A small servo motor drives a toothed belt in a robot's wrist, and this part holds the motor to the casting and lets it move at least 3 mm along the belt to tension it. The motor hangs in a 58 mm hole with its front level with the casting's face; from its axis as datum it has a pilot 30 mm across and 2.5 mm high and four plain holes for M4 on a 46 mm circle at 45°, and the casting has four M4 threads 31 mm along the belt and 20 mm across. The pulley's underside turns 10.5 mm above the casting, and the belt pulls with up to 150 N; the space is dry and covered, and 300 are needed a year.

The motor's holes are plain, so its screws need threads on the far side. They come from behind, through its flange, and this plate carries the threads.

Steel of 4.76 mm gives M4 nearly seven turns of thread, enough without nuts or inserts. With a screw head on top it stands 8.8 mm high, below the pulley and the belt.

The four outer holes are slots, 7.8 × 4.8 mm, lying along the belt. An M4 screw has 3.8 mm of travel in them. Clamped with about 3 kN each, the four screws hold 4 × 3 × 0.15 = 1.8 kN by friction, far above the belt's 150 N.

A 30.3 mm window centres the motor by its pilot. The 78 × 56 mm outline leaves metal round the slots. Outline, window and slots are laser-cut, and the motor's threads are drilled and tapped; blackening is enough in a dry space.

The part in FreeCAD (millimetres):

```python
"""Motor plate."""

import FreeCAD as App
import Part
from FreeCAD import Vector
import math

M40 = {"pilot": 30, "circle": 46, "m": 4}
PLATE_SCREWS = (62, 40)
THIN = 4.76


def polar(r, angle):
    return r * math.cos(math.radians(angle)), r * math.sin(math.radians(angle))


def ring(d, count, first=0):
    return [polar(d / 2, first + 360 * k / count) for k in range(count)]


def corners(u, v, u0=0, v0=0):
    return [(u0 + a * u / 2, v0 + b * v / 2) for a, b in ((1, 1), (-1, 1), (-1, -1), (1, -1))]


def rounded_box(u, v, r, u0=0, v0=0):
    """A face on XY with rounded corners."""
    arcs = []
    for k, (x, y) in enumerate(corners(u - 2 * r, v - 2 * r, u0, v0)):
        points = [Vector(x, y, 0) + Vector(*polar(r, 90 * k + a), 0) for a in (0, 45, 90)]
        arcs.append(Part.Arc(*points).toShape())
    edges = []
    for k, arc in enumerate(arcs):
        start = arc.Vertexes[-1].Point
        end = arcs[(k + 1) % 4].Vertexes[0].Point
        edges += [arc, Part.LineSegment(start, end).toShape()]
    return Part.Face(Part.Wire(edges))


def plate(profile, thickness):
    """A flat blank on XY."""
    return profile.extrude(Vector(0, 0, thickness))


def window(profile):
    """An opening through a flat blank."""
    return profile.translated(Vector(0, 0, -1)).extrude(Vector(0, 0, THIN + 2))


def tapped(points, m):
    """Through threads at their major diameter."""
    return [Part.makeCylinder(m / 2, THIN + 2, Vector(x, y, -1)) for x, y in points]


def motor_holes(motor):
    return ring(motor["circle"], 4, 45)


mount = plate(rounded_box(78, 56, 9), THIN)
cuts = [Part.makeCylinder((M40["pilot"] + 0.3) / 2, THIN + 2, Vector(0, 0, -1))]
for p in corners(*PLATE_SCREWS):
    cuts.append(window(rounded_box(7.8, 4.8, 2.3, *p)))
cuts += tapped(motor_holes(M40), M40["m"])

result = mount.cut(cuts)
Part.show(result)
```
